- Ties a toy's arm to its shoulder lever so that both swing together, yet a child can turn the arm against friction.
- Datum: the face where arm and lever touch; outward is positive, mm.
- Arm: wall from 0 to 1.8, in two halves that close round this part. It has a square hole, 5.4 wide, standing on its corner. The hollow beyond is 9.6 across.
- Lever: floor from -1.5 to 0 with a 5.25 round hole, then a cup 7.8 across, open inward.
- A coil spring in the cup, on that floor: 7.2 outside, 5.6 inside, 9.2 free, 4.6 N/mm. It must clamp arm and lever with at least 10 N.
- The spring and whatever holds it go on last, from the cup's side.
- Pull on the arm: 70 N.
- Needed: 200,000 a year, two per toy.

This part turns with the arm and slides in the lever, so it is acetal, moulded in one piece.

A square neck, 5.2 mm wide and 1.65 mm long, fills the arm's wall to within 0.2 mm of the lever and takes its torque. The head beyond is 9.2 mm across. The square hole measures 7.6 mm over its corners, so the head can't pull through, and it still fits the hollow.

A round stem, 4.8 mm at its tip, runs through the lever's hole with play and ends at -8.2. A washer-head screw in that end holds the spring at 6.7 mm: 2.5 mm x 4.6 N/mm = 11 N. The screw stops on the stem's end, so the force doesn't depend on how hard it is driven.

The pilot hole runs up into the head, which also cores out the stem. The section left at the tip is about 15 mm², so a 70 N pull straight outward gives 5 MPa. A small chamfer leads the stem into the lever.

CAD program (CadQuery, mm):

```python
"""Arm hub. Drawn along z, which points outward; the face where arm and lever touch is at z = ARM_X."""

from math import radians, tan
import cadquery as cq

THIN = 1.5
PIN_DRAFT = 0.6
LEAD_IN = 0.3
PILOT_D = 1.8
SCREW_L = 8
GRIP = SCREW_L - THIN
ARM_X = 50.5
ARM_FACE = 1.8
STEM_D = 5
NECK = 5.2
HUB_END = 42.3
HUB_HEAD_D = 9.2


def slope(angle):
    return tan(radians(angle))


def cone(z0, z1, d0, d1):
    solid = cq.Solid.makeCone(d0 / 2, d1 / 2, abs(z1 - z0), cq.Vector(0, 0, z0), cq.Vector(0, 0, z1 - z0))
    return cq.Workplane(obj=solid)


def post(root, tip, d):
    """A drafted post along z, d across at its tip."""
    return cone(tip, root, d, d + 2 * abs(root - tip) * slope(PIN_DRAFT))


def lead_in(mouth, floor, d):
    return cone(mouth, mouth + (LEAD_IN if floor > mouth else -LEAD_IN), d + 2 * LEAD_IN + 0.1, d - 0.1)


def cored_hole(mouth, floor, d):
    """A drafted hole along z with a lead-in, d across at its floor."""
    return post(mouth, floor, d).union(lead_in(mouth, floor, d + 2 * abs(floor - mouth) * slope(PIN_DRAFT)))


def pilot_hole(mouth, floor, d=PILOT_D):
    """A cored hole for a tapping screw, d across in the middle of the screw's grip."""
    return cored_hole(mouth, floor, d - (2 * abs(floor - mouth) - GRIP) * slope(PIN_DRAFT))


neck, head = ARM_X + 0.2, ARM_X + ARM_FACE + 0.05
stem = post(neck, HUB_END, STEM_D - 0.2).faces("<Z").edges().chamfer(LEAD_IN)
square = (
    cq.Workplane("XY", origin=(0, 0, neck))
    .transformed(rotate=(0, 0, 45))
    .rect(NECK, NECK)
    .extrude(ARM_FACE)
)
disc = cq.Workplane("XY", origin=(0, 0, head)).circle(HUB_HEAD_D / 2).extrude(THIN)

result = stem.union(square).union(disc).cut(pilot_hole(HUB_END, head + 0.4))
```
